880,000 of these sheets a year make up the stators of a servo motor with twelve tooth coils round a ten-pole rotor of 29 mm diameter, which turns at up to 6,000 rpm with a gap of 0.5 mm. An aluminium housing, bored 54 JS7, is shrunk on and must still grip at 100 °C, and a 2 mm pin through it, 7 mm beside the x axis, reaches in to x = 25 mm to stop the stack from turning. A needle winds the coils and needs 1.6 mm in each slot's mouth between liners of 0.25 mm, and moulded end insulators plug in with four 1.56 mm pegs at 25.5 mm radius, at 45, 165, 195 and 315 degrees, whose radius may stray by 0.15 mm.

The field alternates at 5 × 100 = 500 Hz, so I choose M270-35A of 0.35 mm; eddy losses in 0.5 mm sheet would be about twice as high. At this number only a progressive die makes sense, and varnish on the strip bonds the stack.

The bore is 30 mm. The outside is 54.11 ± 0.02 mm: aluminium outgrows steel by about 0.05 mm on the way to 100 °C, and 0.06 mm of grip remains at nominal size. The smallest sheet in the widest bore, which is 0.015 mm over its nominal size, still keeps 0.025 mm. With 54.09 ± 0.04 mm the largest sheet would be the same 54.13 mm and stretch the housing as far, but the smallest could lie 0.015 mm loose at 100 °C.

The teeth are 4 mm wide. Each sends half its flux either way, so the ring behind the slots needs 2 mm and has 2.2. The slot mouths are 2.1 mm, which the two liners reduce to the needle's 1.6.

Peg slots and pin groove lie behind teeth, where the ring is thickest. The peg slots are 1.5 mm wide and run radially, so they grip the pegs by their flanks, centre the insulator and let its radius vary. The groove is 2.1 mm wide and ends 0.15 mm beyond the pin's tip.

The part in CadQuery (millimetres):

```python
"""Stator lamination."""

from math import cos, radians, sin, tan
import cadquery as cq

SIDE = 60
SLOTS = 12
SHEET_T = 0.35
STATOR_D = 54.11  # plus or minus 0.02: the shrink fit keeps at least 0.025 at 100 C
STATOR_BORE = 30
TOOTH_W, TOOTH_FROM, TOOTH_TO, SLOT_MOUTH, TIP_R, SLOT_R = 4, 16.2, 24, 2.1, 15.9, 0.3
HALF_SLOT = 180 / SLOTS
STATOR_PIN_L = 5
STATOR_PIN_Y = 7
PIN_GROOVE_W = 2.1
PIN_GROOVE_X = SIDE / 2 - STATOR_PIN_L - 0.15
PEG_ANGLES = (45, 165, 195, 315)
PEG_R = 25.5
PEG_SLOT_W, PEG_FLOAT = 1.5, 0.15  # radial slots grip the pegs by their flanks and centre the insulator, whose pegs' radius may stray so far either way


def polar(r, angle):
    return r * cos(radians(angle)), r * sin(radians(angle))


def turned_by(corners, angle):
    """Corners (x, y), turned about the origin."""
    c, s = polar(1, angle)
    return [(x * c - y * s, x * s + y * c) for x, y in corners]


def slot_corners():
    """A slot's wall beside the tooth that lies along x, from its mouth to its middle."""
    mouth = turned_by([(STATOR_BORE / 2 - 1, -SLOT_MOUTH / 2), (TIP_R, -SLOT_MOUTH / 2)], HALF_SLOT)
    return [*mouth, (TOOTH_FROM, TOOTH_W / 2), (TOOTH_TO, TOOTH_W / 2), (TOOTH_TO, TOOTH_TO * tan(radians(HALF_SLOT)))]


def slot():
    """A whole slot, about x."""
    half = turned_by(slot_corners(), -HALF_SLOT)
    return half + [(x, -y) for x, y in half[-2::-1]]


def punched_slot():
    corners = slot()
    return cq.Sketch().polygon([*corners, corners[0]]).vertices().fillet(SLOT_R).reset()


def stator_groove():
    x, a, b = SIDE / 2 - 2, STATOR_PIN_Y - PIN_GROOVE_W / 2, STATOR_PIN_Y + PIN_GROOVE_W / 2
    corners = [(PIN_GROOVE_X, a), (x, a), (x, b), (PIN_GROOVE_X, b)]
    return cq.Sketch().polygon([*corners, corners[0]]).vertices("<X").fillet(SLOT_R).reset()


sheet = cq.Workplane("XY").circle(STATOR_D / 2).circle(STATOR_BORE / 2).extrude(SHEET_T)

shape = cq.Workplane("XY").placeSketch(punched_slot()).extrude(SHEET_T)
for i in range(SLOTS):
    sheet = sheet.cut(shape.rotate((0, 0, 0), (0, 0, 1), i * 360 / SLOTS))

sheet = sheet.cut(cq.Workplane("XY").placeSketch(stator_groove()).extrude(SHEET_T))

for angle in PEG_ANGLES:
    peg_slot = (
        cq.Workplane("XY")
        .pushPoints([polar(PEG_R, angle)])
        .slot2D(2 * PEG_FLOAT + PEG_SLOT_W, PEG_SLOT_W, angle)
        .extrude(SHEET_T)
    )
    sheet = sheet.cut(peg_slot)

result = sheet
```
